This part carries the water in a tea-urn tap; a tapered plug turns inside it. Datum: water axis X, towards the outlet, crossing the upright plug axis Z.
- Urn nipple: M12 x 1, 8 mm thread, 17 mm gasket, face at X −55.
- Level-glass gland: M12 x 1 from above at X −36, 5 mm thread, 15 mm gasket, always open to the urn.
- Plug: taper 1:6 on diameter, 12 mm at Z 0, cone from Z −8 to 13.8, sinking 1 mm with wear. Its 6 mm hole lies along X when open.
- Plug's 2.5 mm radial pin: Z 13, tip radius 8.5; stop it at 135° and 45° from X.
- Washer: 13.5 mm flange rubs at Z −12; 10.8 mm cup reaches Z −9.
- Outlet: downwards, 20 mm or more beyond Z.
- Drinking water, 100 °C, 50 kPa; 150 N down at X 50.
- Bright outside. 30,000 a year.

The bent passage and three openings call for a casting: brass CC754S in the parts list, ordered as lead-free CC768S, die cast round one sand core. Round sections draw from a parting in the plane of symmetry.

The passages are 9 mm at the inlet and 8 mm in the spout, and narrow to 6 mm ports at the seat. The seat is bored and lapped to the plug and stays unplated; the outside is polished and chromed.

Below Z −8 an 11 mm relief clears the washer's cup and lets the cone sink without cutting a ridge. A notch 3.5 mm deep in the rim stops the pin at both ends, and leaves 0.25 mm under it after 1 mm of wear.

Threads are 9 and 6 mm deep. The inlet flange is 23 mm across, with an 18 mm flat for the gasket. At the inlet thread's end the barrel is 16 mm outside and 12 inside: 150 N × 96 mm / 275 mm³ = 52 MPa. The mouth is 32.5 mm beyond the plug.

The model, in FreeCAD:

```python
"""Body."""

import FreeCAD as App
import Part
from FreeCAD import Vector
from math import atan, cos, radians, sin, tan

BARREL_D = 16
INLET_X = -55
FLANGE_D, FLANGE_T, FLANGE_SLOPE, FLANGE_R = 23, 5.2, 2.4, 2.5
GAUGE_X, GAUGE_D = -36, 15.8
TOP_Z, BOTTOM_Z = 14, -12
HOUSING_D, HOUSING_FOOT_D, HOUSING_KNEE_Z = 17, 14, 2
SPOUT_D, SPOUT_BEND_R, SPOUT_ANGLE = 13.8, 11, 79
MOUTH_X, MOUTH_Z = 32.5, -19.8
BLEND_R, GAUGE_BLEND_R, LIP_R = 3, 2, 0.8
INLET_BORE, GAUGE_BORE, SPOUT_BORE = 9, 8, 8  # cored passages
PORT_D, PORT_X, FUNNEL_X = 6, 8, 13  # the passages narrow to the seat's ports
PIPE_THREAD, PIPE_PITCH = 12, 1  # ISO 261 M12 x 1 for the urn's nipple and gauge
INLET_THREAD_L, GAUGE_THREAD_L, TAP_LEAD = 9, 6, 2
SEAT_D, TAPER = 12, 1 / 6  # cone at the ports, and its taper on the diameter
SEAT_Z0, RELIEF_D, RELIEF_CHAMFER = -8, 11, 0.3  # the seat ends with the plug's cone, so wear leaves no ridge
TURN, NOTCH_DEPTH = 90, 3.5  # a notch in the back of the rim stops the plug at open and at shut
PIN_D = 2.5
PIN_ANGLE = 135

ORIGIN = Vector(0, 0, 0)
X_AXIS = Vector(1, 0, 0)
Z_AXIS = Vector(0, 0, 1)


def cone_r(z):
    """Radius of plug and seat at a height."""
    return (SEAT_D + TAPER * z) / 2


def turned(points, axis):
    """A solid turned about an axis through the origin, from the (x, z) points of its profile."""
    outline = Part.makePolygon([Vector(x, 0, z) for x, z in points + points[:1]])
    return Part.Face(outline).revolve(ORIGIN, axis, 360)


def spout_path(start, past):
    """The spout's centre line, from x = start to so far past the mouth."""
    a = radians(SPOUT_ANGLE)
    corner = MOUTH_X + MOUTH_Z / tan(a)
    t = SPOUT_BEND_R * tan(a / 2)  # from the corner to the ends of the bend
    bend_start = Vector(corner - t, 0, 0)
    bend_mid = bend_start + Vector(sin(a / 2), 0, cos(a / 2) - 1) * SPOUT_BEND_R
    bend_end = Vector(corner + t * cos(a), 0, -t * sin(a))
    end = Vector(MOUTH_X + past * cos(a), 0, MOUTH_Z - past * sin(a))
    return Part.Wire([
        Part.LineSegment(Vector(start, 0, 0), bend_start).toShape(),
        Part.Arc(bend_start, bend_mid, bend_end).toShape(),
        Part.LineSegment(bend_end, end).toShape(),
    ])


def spout_rod(diameter, start, past):
    """A round rod along the spout's centre line."""
    profile = Part.Wire([Part.makeCircle(diameter / 2)])
    profile.Placement = App.Placement(Vector(start, 0, 0), App.Rotation(Vector(1, 1, 1), 120))
    return spout_path(start, past).makePipeShell([profile], True, False, 1)


def spline_edges(shape, x_min, x_max):
    """The edges where curved walls meet, with their centres between two x."""
    return [
        e for e in shape.Edges
        if isinstance(e.Curve, Part.BSplineCurve) and x_min < e.CenterOfMass.x < x_max
    ]


def body_outside():
    """The body before it is hollowed."""
    # plug housing
    foot = Vector(HOUSING_FOOT_D / 2, 0, BOTTOM_Z)
    knee = Vector(HOUSING_D / 2, 0, HOUSING_KNEE_Z)
    half = atan((knee.x - foot.x) / (knee.z - foot.z))  # half the angle of the arc
    r = (knee.z - foot.z) / sin(2 * half)
    arc_mid = knee - Vector(r * (1 - cos(half)), 0, r * sin(half))
    sides = Part.makePolygon([
        foot,
        Vector(0, 0, BOTTOM_Z),
        Vector(0, 0, TOP_Z),
        Vector(HOUSING_D / 2, 0, TOP_Z),
        knee,
    ])
    outline = Part.Wire(sides.Edges + [Part.Arc(knee, arc_mid, foot).toShape()])
    housing = Part.Face(outline).revolve(ORIGIN, Z_AXIS, 360)
    # barrel and inlet flange
    barrel = turned([
        (0, 0), (INLET_X, 0), (INLET_X, -FLANGE_D / 2), (INLET_X + FLANGE_T, -FLANGE_D / 2),
        (INLET_X + FLANGE_T + FLANGE_SLOPE, -BARREL_D / 2), (0, -BARREL_D / 2),
    ], X_AXIS)
    flange_edges = [
        e for e in barrel.Edges
        if isinstance(e.Curve, Part.Circle) and e.CenterOfMass.x < GAUGE_X
    ]
    barrel = barrel.makeFillet(FLANGE_R, flange_edges)
    # gauge boss
    boss = Part.makeCylinder(GAUGE_D / 2, TOP_Z, Vector(GAUGE_X, 0, 0))
    # spout
    below_mouth = Part.makeBox(
        4 * SPOUT_D, 4 * SPOUT_D, 2 * SPOUT_D,
        Vector(MOUTH_X - 2 * SPOUT_D, -2 * SPOUT_D, MOUTH_Z - 2 * SPOUT_D),
    )
    spout = spout_rod(SPOUT_D, 0, SPOUT_D).cut(below_mouth)

    body = housing.fuse(barrel).fuse(boss).fuse(spout)
    body = body.makeFillet(GAUGE_BLEND_R, spline_edges(body, INLET_X, GAUGE_X / 2))
    body = body.makeFillet(BLEND_R, spline_edges(body, GAUGE_X / 2, HOUSING_D))
    lips = []
    for e in body.Edges:
        c = e.CenterOfMass
        if c.z < MOUTH_Z + 0.01 or (c.z > TOP_Z - 0.01 and c.x > GAUGE_X / 2):
            lips.append(e)
    return body.makeFillet(LIP_R, lips)


def waterway(past=2):
    """The cored passages, running so far past each opening."""
    way = turned([
        (INLET_X - past, 0), (FUNNEL_X, 0), (FUNNEL_X, SPOUT_BORE / 2), (PORT_X, PORT_D / 2),
        (-PORT_X, PORT_D / 2), (-FUNNEL_X, INLET_BORE / 2), (INLET_X - past, INLET_BORE / 2),
    ], X_AXIS)
    gauge = Part.makeCylinder(GAUGE_BORE / 2, TOP_Z + past, Vector(GAUGE_X, 0, 0))
    spout = spout_rod(SPOUT_BORE, FUNNEL_X, past)
    return way.fuse(gauge).fuse(spout)


# seat and relief
seat = turned([
    (0, BOTTOM_Z),
    (RELIEF_D / 2 + RELIEF_CHAMFER, BOTTOM_Z),
    (RELIEF_D / 2, BOTTOM_Z + RELIEF_CHAMFER),
    (RELIEF_D / 2, SEAT_Z0),
    (cone_r(SEAT_Z0), SEAT_Z0),
    (cone_r(TOP_Z), TOP_Z),
    (0, TOP_Z),
], Z_AXIS)

# stop notch
notch = Part.makeBox(
    HOUSING_D, HOUSING_D, NOTCH_DEPTH, Vector(-PIN_D / 2, -PIN_D / 2, TOP_Z - NOTCH_DEPTH)
)
notch.rotate(ORIGIN, Z_AXIS, PIN_ANGLE - TURN)

body = body_outside().cut(waterway()).cut(seat).cut(notch)

for start, direction, depth in (
    (Vector(INLET_X, 0, 0), Vector(1, 0, 0), INLET_THREAD_L),
    (Vector(GAUGE_X, 0, TOP_Z), Vector(0, 0, -1), GAUGE_THREAD_L),
):
    thread = Part.makeCylinder(PIPE_THREAD / 2, depth, start, direction)
    drill = Part.makeCylinder((PIPE_THREAD - PIPE_PITCH) / 2, depth + TAP_LEAD, start, direction)
    body = body.cut(thread).cut(drill)

result = body
Part.show(result)
```
